This board is the upper part of a foosball table's long side. It carries eight rods and joins the corners of the cabinet.

Datum: mid-length, at playing-surface height; seen from inside, x right, z up.
- Spans z = −38 to 110; 1,414 mm long outside. The end panels are 18 mm thick, mitred at 45°.
- Rod bearings need 30 mm holes at z = 79, eight at 150.5 mm pitch about x = 0. They clamp 38 mm in all, of which liner and facings take 20 mm.
- Serve tube, 42 mm across, at (19, 75).
- Entering the inner face by 6 mm: the field (z = −19 to −1, ends at x = ±622.5), goal walls (x = ±605 to ±623, above z = 0), bulkheads (x = ±108 to ±126, below the field).
- 8 mm dowels: to the liner at (±450, 55), to the board below at x = ±180 and ±540.
- Load: 500 N across a rod hole; 800 N on the top edge.
- Indoors; 600 a year.

The bearings leave 18 mm for this board, which is a stock MDF thickness. MDF also routs cleanly on every edge, and facings will hide it. It is sawn to 148 mm with 45° ends, then routed from the inner face.

The 500 N from a rod presses on a 30 x 18 mm hole: about 0.9 MPa if this board took it all, which MDF bears easily.

The field, goal walls and bulkheads stand in housings 7 mm deep. They enter by 6 mm, so the mitres close before any board touches bottom. Each housing is 0.3 mm wider than its board, for glue, and its ends are left round by the cutter and run past the boards' corners. The serve hole has the same 0.3 mm over its tube.

The dowel holes are 16 mm deep in the lower edge. Those for the liner are 14 mm deep, which leaves 4 mm of board, so they do not show outside. They line up the two boards' bearing holes.

CAD program (FreeCAD, mm):

```python
"""Upper side."""

import math

import FreeCAD as App
import Part
from FreeCAD import Vector

LENGTH = 1416
TOP = 110
FACING = 1
CORE_L = LENGTH - 2 * FACING
PLANK_Z = -38  # under its veneer a side is two dowelled boards, each of which fits the router
THIN = 9
BOARD = 18
HOUSING, GLUE_GAP, END_PLAY = 6, 0.3, 1  # how far a board enters its housing, and its play across and at each end
HOUSING_DEPTH = HOUSING + END_PLAY
FACED = BOARD + FACING  # the field and the walls round it are MDF under a hard laminate
FIELD_X = 604
GOAL_BACK = FIELD_X + FACED
FIELD_MID = -FACING - BOARD / 2
ROD_PITCH, ROD_Z, WALL_HOLE = 150.5, 79, 30
ROD_HOLES = [((i - 3.5) * ROD_PITCH, ROD_Z) for i in range(8)]
SERVE_D = 42
SERVE_AT = (19, 75)
SERVE_HOLE = SERVE_D + GLUE_GAP
LANE_W = 216
BULKHEAD_X = LANE_W / 2 + BOARD
DOWEL_D = 8
DOWEL_DEPTH = 16
DOWELS_X = (-540, -180, 180, 540)
LINER_DOWELS, LINER_DOWEL_DEPTH = ((-450, 55), (450, 55)), 14  # they keep the bearing holes of side and liner in line
SIGNS = (-1, 1)


def upright(x, low, high, thickness=BOARD):
    return (x, low), (x, high), thickness


UPPER_HOUSINGS = [((-GOAL_BACK, FIELD_MID), (GOAL_BACK, FIELD_MID), BOARD),
                  *[upright(s * (BULKHEAD_X - BOARD / 2), PLANK_Z - THIN, -BOARD) for s in SIGNS],
                  *[upright(s * (GOAL_BACK - BOARD / 2), -THIN, TOP + THIN) for s in SIGNS]]


def housing(start, end, thickness):
    (x0, y0), (x1, y1) = start, end
    radius = (thickness + GLUE_GAP) / 2
    a = Vector(x0, y0, BOARD - HOUSING_DEPTH)
    b = Vector(x1, y1, BOARD - HOUSING_DEPTH)
    angle = math.atan2(y1 - y0, x1 - x0)
    along = Vector(math.cos(angle), math.sin(angle), 0) * radius
    across = Vector(-math.sin(angle), math.cos(angle), 0) * radius
    outline = Part.Wire([
        Part.LineSegment(a - across, b - across).toShape(),
        Part.Arc(b - across, b + along, b + across).toShape(),
        Part.LineSegment(b + across, a + across).toShape(),
        Part.Arc(a + across, a - along, a - across).toShape(),
    ])
    return Part.Face(outline).extrude(Vector(0, 0, HOUSING_DEPTH))


def rod_wall_holes(diameter=WALL_HOLE):
    holes = [Part.makeCylinder(diameter / 2, BOARD, Vector(x, y, 0)) for x, y in ROD_HOLES]
    holes.append(Part.makeCylinder(SERVE_HOLE / 2, BOARD, Vector(*SERVE_AT, 0)))
    return holes


def wall(length, low, high, mitre=0):
    """An upright board, lying on its outer face."""
    inset = BOARD * math.tan(math.radians(mitre))
    outline = Part.makePolygon([
        Vector(-length / 2, low, 0),
        Vector(length / 2, low, 0),
        Vector(length / 2 - inset, low, BOARD),
        Vector(-length / 2 + inset, low, BOARD),
        Vector(-length / 2, low, 0),
    ])
    return Part.Face(outline).extrude(Vector(0, high - low, 0))


side = wall(CORE_L, PLANK_Z, TOP, mitre=45)
for hole in rod_wall_holes():
    side = side.cut(hole)
for line in UPPER_HOUSINGS:
    side = side.cut(housing(*line))

dowel_holes = [
    Part.makeCylinder(DOWEL_D / 2, DOWEL_DEPTH, Vector(x, PLANK_Z, BOARD / 2), Vector(0, 1, 0))
    for x in DOWELS_X
]
liner_dowel_holes = [
    Part.makeCylinder(DOWEL_D / 2, LINER_DOWEL_DEPTH, Vector(x, y, BOARD - LINER_DOWEL_DEPTH))
    for x, y in LINER_DOWELS
]
for hole in dowel_holes + liner_dowel_holes:
    side = side.cut(hole)

result = side.removeSplitter()
Part.show(result)
```
